- Links the servo that twists a robot's arm to the elbow below it.
- Datum: the elbow axis.
- Above: a 20 mm disc on the twist servo's horn, with its face 23 mm over the axis. Four screw holes on a 14 mm circle, at 45 degrees to the elbow axis.
- Below: the elbow servo, with an 18 mm horn on each side, outer faces 40 mm apart and M2 threads on 14 mm circles. One horn drives; the other runs free and floats 0.3 mm each way.
- That servo's case reaches 16 mm above the axis and 30.5 mm behind it. Its flat lead, 1.3 mm thick, leaves the top of the case 10 mm behind the axis and runs to the rear. The elbow must bend 100 degrees forward and 12 degrees back past straight.
- Torque: 2.0 N m lasting, 4.0 N m at stall, about either axis.
- Two a year.

Gripping the elbow servo from both sides spares its output bearing, and that calls for a U. I fold it from 2 mm 5052 sheet with 40 mm between the legs. The fold won't be exact, but the free horn's float takes up the difference.

The width is a compromise. When the elbow goes back, the top of the servo case rises toward the rear edge of the web. At 23 mm wide the gap there is still about 2.1 mm at 12 degrees. The servo's lead takes 1.3 mm of that and leaves about 0.8 mm. Each millimetre added to the web's width would cost another 0.1 mm.

Elbow torque enters by one leg and twists the web. At 2.0 N m a plain strip would see 3 x 2,000 / (23 x 2²) = 65 MPa of shear. Stall doubles that to 130 MPa, above the metal's shear yield of about 110 MPa. The web is short and clamped in the middle, which helps, but a jammed elbow has to be tested.

Legs and web each have an 8 mm centre hole and four M2 clearance holes. The legs end in a round about the axis.

CAD program (CadQuery, mm):

```python
"""Elbow yoke, drawn upside down: the outside of the web lies on z = 0, the legs point up, and the elbow axis runs along x at z = 23."""

import cadquery as cq

HORN_FACE = 20
HORN_CIRCLE = 14
SHEET = 2
M2_CLEAR = 2.4
CENTRE_HOLE = 8
YOKE_W = 23
ELBOW_REACH = 23


def horn_holes(workplane, depth):
    """The centre hole and four horn holes, as a solid to cut away."""
    return (
        workplane.circle(CENTRE_HOLE / 2)
        .polarArray(HORN_CIRCLE / 2, 45, 360, 4)
        .circle(M2_CLEAR / 2)
        .extrude(depth)
    )


def rounded_block(width, height, radius):
    """A block on z = 0 with its two lower edges along y rounded."""
    return (
        cq.Workplane("XY")
        .box(width, YOKE_W, height, centered=(True, True, False))
        .edges("|Y and <Z")
        .fillet(radius)
    )


def channel(width, height, t):
    """Sheet folded to a U with an inside radius of one thickness."""
    inside = rounded_block(width - 2 * t, height, t).translate((0, 0, t))
    return rounded_block(width, height, 2 * t).cut(inside)


reach = ELBOW_REACH
half, r = HORN_FACE + SHEET, YOKE_W / 2

side = (
    cq.Workplane("YZ")
    .moveTo(-r, 0)
    .lineTo(r, 0)
    .lineTo(r, reach)
    .threePointArc((0, reach + r), (-r, reach))
    .close()
    .extrude(half, both=True)
)

result = (
    channel(2 * half, reach + r + 1, SHEET)
    .intersect(side)
    .cut(horn_holes(cq.Workplane("YZ", origin=(-half, 0, reach)), 2 * half))
    .cut(horn_holes(cq.Workplane("XY"), SHEET))
)
```
